- Left rear foot of a toy hedgehog; it joins the hood's rim to a one-way wheel.
- Datum: heel, at the sole, on the foot's middle; x ahead, z up.
- Hood: flat rim at z 14.4, with a socket at x 5, 5.3 across, one flat 2.05 ahead of its axis, 4.5 deep. The socket's roof is 1.3 thick and open for fastening from above.
- Wheel: 13 across, 7.5 wide, axle at x 4.5, z 2.2, on a 1.5 × 10 pin. It must touch the floor, 4.3 below the sole.
- Ratchet arm: swings on a cross rod, 1.5 × 10.3, at x 7.4, z 9.4. It hangs down to the wheel.
- A separate cover closes the foot below z 2.2. Wheel and arm go in from there. A 1.4 × 4 tapping screw at x 13.8 holds the cover and reaches 3 into this piece; two posts on the cover keep the arm's rod up.
- Load: a 67 N pull at the sole, in any direction.
- It should look like a paw with toes; 200,000 a year.

The wheel takes up most of a believable foot's length and half its width, so the leg becomes a housing around it. The body is about 15 mm wide, and the wheel's room is 8.2 wide with 0.5 around the tyre. Nearly 3 mm of wall or more remain on each side for the pin and rod beds. The heel is open, because the tyre stands 2 mm out behind it. Three rounded toes in front hide the mechanism.

All beds open downwards. Two grooves let the arm's rod slide up to its place, and the wheel pin lies half in this piece and half in the cover.

A peg with a flat, 5.2 across, sets the foot's direction, and a 2 mm screw from above holds it. A pull of 67 N tips the ankle on its back edge, and does so hardest when it slants down and back at the toes' tips. Its lever is then √(14.4² + 17.2²) = 22.4 mm: 67 × 22.4 / 4.6 = 326 N on the screw, or 17 MPa of shear over 3.1 mm of full thread. ABS should hold that, but a test must confirm it.

The cover's screw alone does not hold. A 67 N pull straight down at the sole, level with the axle, prises the cover off about the toes' tips: 67 × 13.1 / 3.8 = 231 N, or 28 MPa over 1.9 mm of full 1.4 mm thread, and ABS shears at about 25. Wheel, pin and arm would then come loose, small enough for a child to swallow. So the cover, which is ABS too, is also solvent-cemented to both side walls, clear of the beds. Their 50 mm² or so then carry 67 / 50 = 1.3 MPa on average and about 3 at the heel's end, without any help from the screw; a sound cemented joint in ABS bears 5 or more, but a pull test must confirm it. The screw clamps the joint while it sets. After that the foot can't be opened again, so one whose wheel sticks is scrap.

The housing is injection moulded and needs no later work.

The model, in FreeCAD:

```python
"""Left rear leg."""

import math
import FreeCAD as App
import Part
from FreeCAD import Vector


def sin(degrees):
    return math.sin(math.radians(degrees))


def cos(degrees):
    return math.cos(math.radians(degrees))


def tan(degrees):
    return math.tan(math.radians(degrees))


DRAFT = 0.6
LEAD_IN = 0.4
SHUT_OFF = 5  # the lean of windows in which the halves of a mould meet
PILOT = 1.6
RIM_Z = -16
SOLE_Z = -30.4
ANKLE_H = RIM_Z - SOLE_Z
ANKLE_ROWS = [(0, -0.1, 14.6, 7.7), (3, 0, 14.4, 7.5), (6, 0.1, 13.8, 7.3), (8.5, 0.2, 12.3, 7.05), (10.4, 0.27, 11, 6.8), (12.3, 0.34, 10.2, 6.6), (ANKLE_H, 0.4, 9.9, 6.5)]  # height, back, front, half width
TOES = [(0, 17.6, 7.6), (-4.7, 15.2, 7), (4.7, 15.2, 7)]  # across, tip, height
COVER_T, COVER_SCREW = 2.2, (13.8, 0, 1.2)
WHEEL_AT = (4.5, COVER_T)
WHEEL_D = 13
WHEEL_ROOM = 4
HEEL_WINDOW, HEEL_WINDOW_X = 9.5, (-1.5, 1.6)  # its width at the foot, and from where to where its edges lean
PAWL_AT = (7.4, 9.4)
AXLE_PIN = 1.5
PIN_REACH = 5.25
ANKLE_PEG = (5, 5.2, 4.5)  # from the heel, diameter, height
UP = Vector(0, 0, 1)
DOWN = Vector(0, 0, -1)
LEFT = Vector(0, 1, 0)


def post(at, d, length, way=UP, draft=DRAFT):
    """A round boss or hole, d across at its start, that narrows along its way."""
    if draft:
        return Part.makeCone(d / 2, d / 2 - length * tan(draft), length, Vector(*at), way)
    return Part.makeCylinder(d / 2, length, Vector(*at), way)


def slab(x0, x1, y0, y1, z0, z1):
    return Part.makeBox(x1 - x0, y1 - y0, z1 - z0, Vector(x0, y0, z0))


def rib(x0, x1, y0, y1, z0, z1, draft=DRAFT):
    """A slab that narrows upwards."""
    wires = []
    for z, i in [(z0, 0), (z1, (z1 - z0) * tan(draft))]:
        corners = [(x0 + i, y0 + i), (x1 - i, y0 + i), (x1 - i, y1 - i), (x0 + i, y1 - i), (x0 + i, y0 + i)]
        wires.append(Part.makePolygon([Vector(x, y, z) for x, y in corners]))
    return Part.makeLoft(wires, True, True)


def skin(rings):
    """A smooth solid through closed rings of points."""
    wires = []
    for ring in rings:
        curve = Part.BSplineCurve()
        curve.interpolate(Points=[Vector(*p) for p in ring], PeriodicFlag=True, Parameters=[float(k) for k in range(len(ring) + 1)])
        wires.append(Part.Wire([curve.toShape()]))
    return Part.makeLoft(wires, True, False, False, 8)


def oval(a, b, full, count=24):
    """Points on a superellipse."""
    ways = [(cos(360 * k / count), sin(360 * k / count)) for k in range(count)]
    return [(a * c / r, b * s / r) for c, s in ways for r in [(abs(c) ** full + abs(s) ** full) ** (1 / full)]]


def across(points, y0=-90, y1=90):
    """A prism along y with a straight-sided outline."""
    outline = Part.makePolygon([Vector(x, y0, z) for x, z in points + points[:1]])
    return Part.Face(outline).extrude(LEFT * (y1 - y0))


def rounded(x, y, a, b, r, z):
    """A rounded rectangle; its corners of radius r are centred a and b from its middle."""
    corners = [(x + a, y + b), (x - a, y + b), (x - a, y - b), (x + a, y - b)]
    arcs = [Part.makeCircle(r, Vector(u, v, z), UP, 90 * k, 90 * k + 90) for k, (u, v) in enumerate(corners)]
    edges = []
    for k, arc in enumerate(arcs):
        following = arcs[(k + 1) % 4]
        edges += [arc, Part.makeLine(arc.Vertexes[-1].Point, following.Vertexes[0].Point)]
    return Part.Wire(edges)


def keyed_peg(at, d, flat, length):
    """A drafted peg with a flat that keeps it from turning."""
    x, y, z = at
    peg = post(at, d, length).common(rib(x - d, x + flat, y - d, y + d, z, z + length))
    peg = peg.Solids[0]
    return peg.makeChamfer(LEAD_IN, [e for e in peg.Edges if e.CenterOfMass.z > z + length - 0.01])


def ankle_peg():
    back, d, high = ANKLE_PEG
    return keyed_peg((back, 0, ANKLE_H), d, d / 2 - 0.6, high)


def foot_body():
    """The right rear foot with its ankle and three toes; the left side, +y, faces the other foot."""
    foot = skin([[((back + front) / 2 + u, v, z) for u, v in oval((front - back) / 2, half, 3.5)] for z, back, front, half in ANKLE_ROWS])
    for y, tip, high in TOES:
        a, b = 9.6 / 2 - 2.6, (5.4 + (y == 0) * 0.6) / 2 - 2.6
        toe = Part.makeLoft([rounded(tip - 4.8, y, a, b, 2.6, 0), rounded(tip - 4.8, y, a, b, 2.6 - high * tan(1.5), high)], True, True)
        toe = toe.makeFillet(2.2, [e for e in toe.Edges if e.CenterOfMass.z > high - 0.01])
        foot = foot.fuse(toe).removeSplitter()
    return foot


def pin_bed(at, more):
    return post((at[0], -PIN_REACH, at[1]), AXLE_PIN + more, 2 * PIN_REACH, LEFT, 0)


def wheel_room():
    """For the wheel and its ratchet arm; it is open at the heel."""
    (x, z), (u, w), r = WHEEL_AT, PAWL_AT, WHEEL_D / 2 + 0.5
    side = [(x - r, 1), (x - r, z + 4.5), (x - 3.15, z + 6.3), (x - 3, ANKLE_H - 1.4), (u + 1.3, ANKLE_H - 1.4), (u + 2.2, w + 0.5), (x + r - 0.5, z + 4.6), (x + r, z + 2.2), (x + r + 0.1, 1)]
    window = rib(*HEEL_WINDOW_X, -HEEL_WINDOW / 2, HEEL_WINDOW / 2, 1, ANKLE_H, draft=SHUT_OFF)
    room = window.fuse(rib(0.5, 20, -WHEEL_ROOM - 0.12, WHEEL_ROOM + 0.12, 1, ANKLE_H, draft=0.5)).removeSplitter()
    return across(side).common(room)


def make_right_rear_leg():
    u, w = PAWL_AT
    leg = foot_body()
    leg = leg.cut(slab(-5, 25, -10, 10, -1, COVER_T))  # the cover is cemented to this face on both side walls, clear of the beds
    leg = leg.fuse(ankle_peg()).removeSplitter()
    leg = leg.cut(wheel_room())
    leg = leg.cut(rib(u - AXLE_PIN / 2 - 0.2, u + AXLE_PIN / 2 + 0.2, -PIN_REACH - 0.15, PIN_REACH + 0.15, COVER_T - 0.5, w, draft=0.5))  # grooves for the ratchet arm's stubs
    leg = leg.cut(pin_bed(WHEEL_AT, 0.02)).cut(pin_bed(PAWL_AT, 0.2))
    leg = leg.cut(post((*COVER_SCREW[:2], COVER_T), 1.1, 3.7))
    leg = leg.cut(post((ANKLE_PEG[0], 0, ANKLE_H + ANKLE_PEG[2]), PILOT, ANKLE_PEG[2] + 0.8, DOWN))
    return leg.removeSplitter()


piece = make_right_rear_leg()

result = piece.mirror(Vector(0, 0, 0), LEFT)
Part.show(result)
```
